One of two uprights in the moving stage of a forklift mast. Heights are from its lower end, sideways sizes from its outer face.

- Inside it runs the fork carriage, on rollers of 123.8 mm diameter and 37 mm width, graded in diameter to suit the track. Their side rollers press on the wall behind them.
- On its outer face sit two roller stubs, 65 and 620 mm up, each with a 24 mm pilot, 8 mm long. Their rollers take about 30 kN each.
- A cross head closes the top at 2,235 mm.
- Bending: up to 17 kN·m, fore and aft.
- Room: the carriage's side plate is 74 mm inward. Fore and aft, 100 mm is free behind the roller line and 112 mm ahead.
- Greased tracks, in damp halls.
- 200 a year.

The carriage's rollers need two parallel tracks and a flat wall, and that is a rolled mast section. I take 175 x 66 mm with 25.4 mm walls in S355, sawn to 2,235 mm. Its track is nominally 124.2 mm wide, so a 123.8 mm roller has 0.4 mm of play without any milling. Rolling can leave the track some tenths wider or narrower, so each track is measured and its rollers are picked by diameter to keep that play. Building the same shape from plate would mean long welds and then machining both tracks.

The flanges point inward and end 8 mm short of the carriage's side plate. The section modulus is 263 cm³, so 17 kN·m gives 65 MPa.

The only machining is two 24 mm holes in the web, at 65 and 620 mm, which place the roller stubs for welding. They are 16 mm deep and stop inside the wall, because the carriage's side rollers run over its other face. They also lie at mid-depth, where bending stress is lowest.

The outside is painted; the tracks stay bare.

CAD program (CadQuery, mm):

```python
"""Inner channel."""

import cadquery as cq

CHANNEL = (175, 66, 25.4)  # rolled mast section; its web is as thick as its flanges
INNER_L = 2235
STUB_PILOT, STUB_PILOT_L = 24, 8
INNER_ROLLERS = (65, 620)


def channel_section():
    w, h, wall = CHANNEL
    return cq.Workplane("XY").polyline(
        [
            (-w / 2, 0),
            (w / 2, 0),
            (w / 2, h),
            (w / 2 - wall, h),
            (w / 2 - wall, wall),
            (wall - w / 2, wall),
            (wall - w / 2, h),
            (-w / 2, h),
        ]
    ).close()


part = channel_section().extrude(INNER_L)

# blind, since the carriage's side rollers run on the web's other face
pilots = (
    cq.Workplane("XZ")
    .pushPoints([(0, z) for z in INNER_ROLLERS])
    .circle(STUB_PILOT / 2)
    .extrude(-2 * STUB_PILOT_L)
)

result = part.cut(pilots)
```
